- Job: the lid of a mobile robot's base box. It steadies the robot's column and carries the plinth cover. 20 a year, indoors.
- Datum: column axis x = y = 0, floor z = 0.
- Box below: side walls' outer faces at x ±170.5, ends at y ±215, wall tops at z 230. M4 threads in both walls at y -200, 0 and 200, z 216.
- Column: 30 x 30 mm, passing through; its foot stands on the box's floor at z 44, held by one M8 screw. Four brackets brace it, each with one M5 screw 51 mm from the axis, on ±x and ±y, on a face at z 255.
- Plinth: slips over the deck, inner faces at x ±175 and y ±221; M4 screws at y ±120, z 241, both sides.
- Four sensor holders hang below. Each takes 2.9 mm screws at (±138.7, ±186.9) and (±123.9, ±201.7).
- Cable grommets of 25 mm at (±38, 38).
- A scanner looks out at z 189; keep everything above z 199.
- Circuit boards below, out to x ±160, must be reachable with the deck on.
- Load: 40 N m from the column, any direction.

The column is held at its foot too, 0.21 m below the deck, so its 40 N m becomes a pair of sideways forces of about 190 N, one at the floor and one in the deck's plane. Bending alone would not do: each 32 mm strip beside the column yields at about 4 N m, so the foot's screw must be tight. The deck's share has to reach the box walls through a plate full of openings, so the deck is a pan and not a flat lid. It is 2 mm 5052 aluminium, laser-cut, folded down on all four sides and powder coated. That needs no tool at 20 a year.

The flanges drop from z 255 to 201. This stiffens the edges, overlaps the box walls for three M4 screws a side, and still leaves the scanner 12 mm above its plane. The side flanges clear the walls by 0.4 mm. Small notches free the corners where two bends meet, and below them the flanges widen until they almost touch.

Four windows, two of 124 x 156 mm and two of 102 x 109 mm, open onto the boards. The strips left between them carry the column's brackets. Clinch nuts, M5 under the top and M4 inside the flanges, give threads that 2 mm sheet cannot. The column's hole is 31 mm square.

The part in build123d (millimetres):

```python
"""Deck."""

from functools import cache
from build123d import *

SIDES = (1, -1)  # left, right
CLEAR = {2: 2.4, 2.5: 2.8, 2.9: 3.2, 3: 3.4, 4: 4.5, 5: 5.5, 8: 9}
CLINCH = {3: (6.3, 1.5, 4.2), 4: (7.9, 2, 5.4), 5: (8.7, 2, 6.4)}  # body, height, shank and its hole
TRAY_W = 341
SHEET_T, SHEET_R = 2, 2  # panels, deck and brackets
SHEET_BEND = SHEET_T + SHEET_R
SHEET_PLAY = 0.4
DECK_W, DECK_L, DECK_HEM, DECK_TOP = TRAY_W + 2 * (SHEET_T + SHEET_PLAY), 438, 201, 255
DECK_SCREW_Y, DECK_SCREW_Z = (-200, 0, 200), 216
DECK_WINDOWS = [((36, 160), (-172, -16)), ((58, 160), (16, 125))]  # for service, on each side under the plinth: x and y
GROMMET_HOLE = 25
GROMMET_AT = (38, 38)
FLOOR_SENSOR_PITCH = 21
FLOOR_SENSOR_AT = (138, 201, 206)
FLOOR_SENSOR_YAW = 45
HOLDER_BACK = 17
COLUMN_W = 30
GUSSET_SCREW = 36
PLINTH_SCREW_Y, PLINTH_SCREW_Z, PLINTH_SCREW_X = (-120, 120), 241, 177.25
CUT = Mode.SUBTRACT


def facing(at, way):
    """A place at a point, with its z along the given way."""
    across = (0, 1, 0) if abs(way[0]) > 0.9 else (1, 0, 0)
    return Plane(at, across, way).location


def block(xs, ys, zs):
    """A box between two values on each axis."""
    low, high = Vector(min(xs), min(ys), min(zs)), Vector(max(xs), max(ys), max(zs))
    return Solid.make_box(*(high - low), Plane(low))


def rod(place, d, z0, z1):
    """A cylinder on the z axis of a place."""
    return Solid.make_cylinder(d / 2, abs(z1 - z0), Plane(place * Pos(0, 0, min(z0, z1))))


def bore(places, d, z0, z1):
    """Cuts a round hole on the z axis of each place, in the piece that is being built."""
    add([rod(place, d, z0, z1) for place in places], mode=CUT)


def flange(at, outward, up, width, height, t=SHEET_T, r=SHEET_R):
    """A square bend and its leg. It starts at a point of the flat's outer face, and ends at a height over that face."""
    with BuildSketch(Plane(at, outward, Vector(outward).cross(Vector(up)))) as section:
        with BuildLine():
            RadiusArc((0, 0), (r + t, r + t), -r - t)
            Polyline((r + t, r + t), (r + t, height), (r, height), (r, r + t))
            RadiusArc((r, r + t), (0, t), r)
            Line((0, t), (0, 0))
        make_face()
    face = section.sketch.face()
    way = face.normal_at()
    return Solid.extrude(face.moved(Location(way * -width / 2)), way * width)


GROUNDWARD = (0, 0, -1)


def on_sides(x, ys, zs):
    return [facing((s * x, y, z), (s, 0, 0)) for s in SIDES for y in ys for z in zs]


def within(frames, places):
    return [frame * place for frame in frames for place in places]


DECK_SCREWS = on_sides(DECK_W / 2, DECK_SCREW_Y, [DECK_SCREW_Z])
PLINTH_SCREWS = on_sides(PLINTH_SCREW_X, PLINTH_SCREW_Y, [PLINTH_SCREW_Z])
GROMMETS = [Pos(s * GROMMET_AT[0], GROMMET_AT[1], DECK_TOP) for s in SIDES]
HOLDERS = [Location((x * FLOOR_SENSOR_AT[0], y * FLOOR_SENSOR_AT[1], FLOOR_SENSOR_AT[2]), (0, 0, 90 * (1 + y) - x * y * FLOOR_SENSOR_YAW)) for y in (-1, 1) for x in SIDES]
HOLDER_HOLES = [Pos(s * FLOOR_SENSOR_PITCH / 2, HOLDER_BACK / 2 + 1, DECK_TOP - FLOOR_SENSOR_AT[2]) for s in SIDES]
HOLDER_SCREWS = within(HOLDERS, HOLDER_HOLES)
GUSSETS = [Rot(0, 0, 90 * k) * Pos(COLUMN_W / 2, 0, DECK_TOP) for k in range(4)]
GUSSET_HOLES = [Pos(GUSSET_SCREW, 0, SHEET_T), facing((SHEET_T, 0, GUSSET_SCREW), (1, 0, 0))]
GUSSET_FOOT_SCREWS, GUSSET_SLOT_SCREWS = (within(GUSSETS, [hole]) for hole in GUSSET_HOLES)


def relieved_plate(x, y, relief=2):
    """A flat of half sizes x and y, notched at its corners where two bends meet."""
    with BuildSketch() as flat:
        Rectangle(2 * x, 2 * y)
        with GridLocations(2 * x, 2 * y, 2, 2):
            Rectangle(2 * relief, 2 * relief, mode=CUT)
    return flat.sketch


@cache
def make_deck():
    x, y, drop = DECK_W / 2 - SHEET_BEND, DECK_L / 2 - SHEET_BEND, DECK_TOP - DECK_HEM
    ears, wider = (DECK_HEM, DECK_TOP - SHEET_BEND - 2), SHEET_R - 0.5  # the flanges widen until they nearly meet at the corners
    with BuildPart() as deck:
        extrude(Pos(0, 0, DECK_TOP) * relieved_plate(x, y), -SHEET_T)
        for s in SIDES:
            add(flange((s * x, 0, DECK_TOP), (s, 0, 0), GROUNDWARD, 2 * y - 4, drop))
            add(flange((0, s * y, DECK_TOP), (0, s, 0), GROUNDWARD, 2 * x - 4, drop))
            add(block((s * DECK_W / 2, s * (DECK_W / 2 - SHEET_T)), (-y - wider, y + wider), ears))
            add(block((-x - wider, x + wider), (s * DECK_L / 2, s * (DECK_L / 2 - SHEET_T)), ears))
        fillet([edge for edge in deck.edges().group_by(Axis.Z)[0] if edge.length < 2 * SHEET_T], wider)
        with BuildSketch(Plane.XY.offset(DECK_TOP)):
            RectangleRounded(COLUMN_W + 1, COLUMN_W + 1, 1)
            for (x0, x1), (y0, y1) in DECK_WINDOWS:
                with Locations((0, (y0 + y1) / 2)), GridLocations(x0 + x1, 0, 2, 1):
                    RectangleRounded(x1 - x0, y1 - y0, 10)
        extrude(amount=-SHEET_T, mode=CUT)
        bore(GROMMETS, GROMMET_HOLE, -SHEET_T, 0)
        bore(GUSSET_FOOT_SCREWS, CLINCH[5][2], -2 * SHEET_T, 0)
        bore(DECK_SCREWS, CLEAR[4], -SHEET_T, 0)
        bore(HOLDER_SCREWS, CLEAR[2.9], -SHEET_T, 0)
        bore(PLINTH_SCREWS, CLINCH[4][2], -7, 0)
    return deck.part


result = make_deck()
```
